This plate of a motor-driven pipette moves 16 pistons and, lowest down, works the tip ejector. Datum: screw axis and the plate's underside at zero stroke (mm).

- Pistons Ø1.9, heads Ø3.2 × 1: rows at x ±10, pitch 4, centred on y 0. Cylinders may stand 0.1 off. A padded cover holds the heads down: rubber 1.5 thick, squeezed by 0.2, and four thread-forming screws 2.2 × 6.5 at x ±4.3, y ±6.2.
- Guide tubes at y ±12.5, in brass bushes Ø5.54 × 12.
- M3 screw: a flanged brass nut, Ø4.6 (flange Ø5.4 × 1), and a loose hexagon nut, 5.5 across flats, sprung 10 N apart. Seals drag 7 N; ejection takes 27 N.
- Two ejector levers, x ±3.9 to ±6.3, y 0, tops at z −22.4, met after 2.3 downwards; 10 N each.
- Infrared fork sensor, slot 3 wide, beam along x at y 17.6, z 25, switching at zero.

Travel: +11 to a frame at z 20, −12.3 to a retainer. 3,000 a year.

The forces balance about the screw, so the plate is not tipped on its guides. The nuts sit in a central cup, and a leg on each side reaches 20.1 mm down towards the levers. The flanged nut rests on a ledge in the cup: ejection's 27 N presses on the ledge, not on the press fit. The cup's hexagon stops the second nut from turning but lets it slide.

Piston holes are Ø2.2. The 0.15 mm of play a side lets each piston follow a cylinder that stands 0.1 mm off. The heads lie on a 3 mm plate. Bosses 9 mm high hold the bushes and meet the frame after 11 mm of travel.

PEI moulds accurately and takes up little water, so the rows keep their pitch. The precise holes are drilled after moulding. It is black because the flag at z 25 must block infrared, which natural PEI lets through.

The part in CadQuery (millimetres):

```python
"""Piston plate. Its legs work the levers in line with the screw, its cup holds both nuts, and its flag breaks the sensor's beam, so it is moulded black.

The screw axis stands at y = -3 here, so y in the brief is 3 more than in this program."""

from math import cos, radians, tan
import cadquery as cq

DRAFT = 0.6  # degrees, on ribs, bosses and pockets
SNUG = 0.05
HARD_PILOT_D = 1.9  # in PEI and filled nylon
CHANNELS = 16
BANK_TOP = 58.2
AXIS_Y = -3
BANK_X = 10
BORE_PITCH = 4
CYLINDERS = [(side * BANK_X, AXIS_Y + (k - 3.5) * BORE_PITCH) for k in range(CHANNELS // 2) for side in (1, -1)]
PISTON_D = 1.9
PISTON_HEAD = 1
PISTON_PAD, PAD_SQUEEZE = (4, 32, 1.5), 0.2  # rubber holds every head down on the plate
DRAW, BLOW_OUT, OVERRUN = 11, 2.3, 10
BANK = (5, 33)
RETAINER_T = 1.5
CARRIAGE_T = 3
CARRIAGE_Z = BANK_TOP + RETAINER_T + BLOW_OUT + OVERRUN
GUIDES = [(0, AXIS_Y - 12.5), (0, AXIS_Y + 12.5)]
BUSH_SEAT_D = 5.5
BUSH_BOSS = 9
KEEPER_SCREWS, KEEPER_BOSS_D = [(sx * 4.3, AXIS_Y + sy * 6.2) for sx in (1, -1) for sy in (1, -1)], 4.4
KEEPER_Z = CARRIAGE_T + PISTON_HEAD + PISTON_PAD[2] - PAD_SQUEEZE
NUT_D = 4.6
NUT_FLANGE = 1
FOLLOWER_AF = 5.5
FOLLOWER = 2.4
NUT_SPRING_FITTED = 5
FOLLOWER_Z = KEEPER_Z - 0.3 - FOLLOWER
NUT_Z = FOLLOWER_Z - NUT_SPRING_FITTED
CUP_D, CUP_Z = 8.8, NUT_Z - NUT_FLANGE - 2.5
FRAME_Z = CARRIAGE_Z + DRAW + BUSH_BOSS
FRAME_T = 2.5
MOTOR_Z = FRAME_Z + FRAME_T
SENSOR_H = 5
FLAG_W, FLAG_Y, FLAG_Z = 1.8, (13.4, 15.8), (5, MOTOR_Z + SENSOR_H / 2 - CARRIAGE_Z)  # its edge lies in the beam at the pistons' zero
LEVER_X, LEVER_T, LOBE_R, TAIL_Z = 3.9, 2.4, 2, 47.6


def about(middle, size):
    return middle - size / 2, middle + size / 2


def pillar(x, y, z):
    """An upright bar that narrows from z[0] up to z[1]."""
    return (
        cq.Workplane(origin=(sum(x) / 2, sum(y) / 2, z[0]))
        .rect(x[1] - x[0], y[1] - y[0])
        .extrude(z[1] - z[0], taper=DRAFT)
    )


def post(start, d, length, way=(0, 0, 1)):
    """A round post or hole that narrows along its way."""
    return cq.Solid.makeCone(d / 2, d / 2 - length * tan(radians(DRAFT)), length, cq.Vector(*start), cq.Vector(*way))


def carriage():
    """Two bars over the banks, joined by a waist."""
    bars = cq.Workplane().pushPoints([(BANK_X, AXIS_Y), (-BANK_X, AXIS_Y)]).slot2D(BANK[1], BANK[0], 90).extrude(CARRIAGE_T)
    waist = cq.Workplane().center(0, AXIS_Y).rect(2 * BANK_X, 26).extrude(CARRIAGE_T)
    ends = cq.Workplane().pushPoints(GUIDES).circle(4).extrude(CARRIAGE_T)
    return waist.union(bars).union(ends)


# The legs narrow downwards
leg_x, leg_w, leg_l = LEVER_X + (0.1 + LEVER_T) / 2, LEVER_T - 0.1, 4
leg_h = CARRIAGE_Z - (TAIL_Z + LOBE_R + BLOW_OUT)
leg_draft = 2 * leg_h * tan(radians(DRAFT))
leg = (
    cq.Workplane(origin=(leg_x, AXIS_Y, 0))
    .rect(leg_w, leg_l)
    .workplane(offset=-leg_h)
    .rect(leg_w - leg_draft, leg_l - leg_draft)
    .loft()
)

plate = carriage()
for p in GUIDES:
    plate = plate.union(post((*p, 0), 8, BUSH_BOSS))
for p in KEEPER_SCREWS:
    plate = plate.union(post((*p, 0), KEEPER_BOSS_D, KEEPER_Z))
plate = (
    plate.union(post((0, AXIS_Y, 0), CUP_D, KEEPER_Z))
    .union(post((0, AXIS_Y, 0), CUP_D, -CUP_Z, (0, 0, -1)))
    .union(leg)
    .union(leg.mirror("YZ"))
    .union(pillar(about(0, FLAG_W), FLAG_Y, FLAG_Z))
    .union(pillar(about(0, FLAG_W - 0.2), (GUIDES[1][1], FLAG_Y[0] + 1), (FLAG_Z[0], BUSH_BOSS - 0.5)))
)

# Hexagonal pocket for the nuts, wider at its mouth
pocket_af = FOLLOWER_AF + 2 * SNUG
pocket_h = KEEPER_Z - NUT_Z + NUT_FLANGE
mouth_af = pocket_af + 2 * pocket_h * tan(radians(DRAFT))
pocket = (
    cq.Workplane(origin=(0, AXIS_Y, NUT_Z - NUT_FLANGE))
    .polygon(6, pocket_af / cos(radians(30)))
    .workplane(offset=pocket_h)
    .polygon(6, mouth_af / cos(radians(30)))
    .loft()
)
plate = (
    plate.cut(pocket)
    .cut(cq.Workplane(origin=(0, AXIS_Y, CUP_Z)).circle((NUT_D - 0.04) / 2).extrude(-CUP_Z))
    .cut(cq.Workplane().pushPoints(CYLINDERS).circle((PISTON_D + 0.3) / 2).extrude(CARRIAGE_T))
)
for p in KEEPER_SCREWS:
    plate = plate.cut(post((*p, KEEPER_Z), HARD_PILOT_D + 0.05, KEEPER_Z, (0, 0, -1)))
plate = plate.cut(cq.Workplane().pushPoints(GUIDES).circle(BUSH_SEAT_D / 2).extrude(BUSH_BOSS))

result = plate
```
